The lock of a pair of hand shears is a small latch at the end of one handle. This part carries its hinge.

Datum: the middle of a flat-bottomed pocket inside the handle, 14 mm long and 7.8 mm wide with 2 mm corner radii. Heights are measured from its floor.

- Hinge axis: 15.8 mm high, 2.5 mm toward the handle's end, across the handle.
- Hinge pin: 3 mm in diameter, stepped down to 2.2 mm at its far end.
- Latch tang: 4.8 mm thick. It swings 190 degrees, and a shoulder on one side of it needs something to strike at both ends.
- A leaf spring up to 4.8 mm wide passes lengthwise, 8 to 12.5 mm above the floor, and must stay free.
- A 2.5 mm rivet through the floor holds the part.
- Pull on the hinge, away from the floor: 35 N.
- Damp, gritty use; 30,000 a year.

The hinge needs support on both sides of the tang and a free passage for the leaf, which makes a U. At this volume it is pierced, blanked and folded from 1.2 mm DC01 strip in a progressive die. It is then drilled and case-hardened, because the latch rubs and strikes it. Last it is blackened and oiled, because bare DC01 rusts in the damp.

The ears stand 5.2 mm apart, leaving 0.2 mm each side of the tang and of the leaf. Over them the U measures 7.6 mm and is 10 mm long, so it drops between the pocket's straight walls. These keep it from turning on its single rivet.

The inside bends have a 0.6 mm radius, half the thickness.

Each ear narrows to a round of 4.7 mm radius about the hinge, and its edge is what the latch's shoulder meets. The holes differ, 3.1 and 2.3 mm, to suit the stepped pin.

The part in FreeCAD (millimetres):

```python
"""Bracket. A U whose base lies on the pocket's floor, y = 0, with the origin at the floor's middle.

Its ears reach toward -y to the hinge, so a height above the floor is -y here; x runs toward the handle's end.
"""

import FreeCAD as App
import Part
from FreeCAD import Vector
from math import acos, atan2, cos, degrees, radians, sin

HINGE = (129, 5.7)
BRACKET_T, BRACKET_GAP, BRACKET_L, BRACKET_BEND_R, EAR_R = 1.2, 5.2, 10, 0.6, 4.7
BRACKET_AT = (126.5, 21.5)  # the middle of the pocket's floor; like HINGE, counted from the pivot of the shears
PIN_D = 3
PIN_TAIL_D = 2.2
RIVET_D = 2.5
RIVET_PLAY = 0.1


def polar(r, angle, origin):
    return origin + Vector(r * cos(radians(angle)), r * sin(radians(angle)), 0)


BRACKET_W = BRACKET_GAP + 2 * BRACKET_T
EYE = Vector(HINGE[0] - BRACKET_AT[0], HINGE[1] - BRACKET_AT[1], 0)

outer = BRACKET_BEND_R + BRACKET_T


def ear_end(side):
    """Where the edge of an ear, from the end of its bend, meets the round at the hinge."""
    dx, dy = side * BRACKET_L / 2 - EYE.x, -outer - EYE.y
    return polar(EAR_R, degrees(atan2(dy, dx) - side * acos(EAR_R / (dx**2 + dy**2) ** 0.5)), EYE)


def rounded_bar(width, top, r):
    """A bar along x, centred on z = 0, that reaches up to y = top and has its long edges rounded."""
    bar = Part.makeBox(2 * BRACKET_L, 30, width, Vector(-BRACKET_L, top - 30, -width / 2))
    long_edges = [e for e in bar.Edges if abs(e.tangentAt(e.FirstParameter).x) > 0.9]
    return bar.makeFillet(r, long_edges)


outline = Part.makePolygon([
    ear_end(1),
    Vector(BRACKET_L / 2, -outer, 0),
    Vector(BRACKET_L / 2, 0, 0),
    Vector(-BRACKET_L / 2, 0, 0),
    Vector(-BRACKET_L / 2, -outer, 0),
    ear_end(-1),
])
ear_round = Part.Arc(ear_end(-1), polar(EAR_R, -90, EYE), ear_end(1)).toShape()
profile = Part.Face(Part.Wire(outline.Edges + [ear_round]))
profile.translate(Vector(0, 0, -BRACKET_W))

gap = rounded_bar(BRACKET_GAP, -BRACKET_T, BRACKET_BEND_R)
channel = rounded_bar(BRACKET_W, 0, outer).cut(gap)
bracket = channel.common(profile.extrude(Vector(0, 0, 2 * BRACKET_W)))

for side, d in ((1, PIN_D), (-1, PIN_TAIL_D)):
    pin_hole = Part.makeCylinder((d + RIVET_PLAY) / 2, BRACKET_W, EYE, Vector(0, 0, side))
    bracket = bracket.cut(pin_hole)

rivet_hole = Part.makeCylinder((RIVET_D + RIVET_PLAY) / 2, 2 * BRACKET_T, Vector(0, 0, 0), Vector(0, -1, 0))
result = bracket.cut(rivet_hole)
Part.show(result)
```
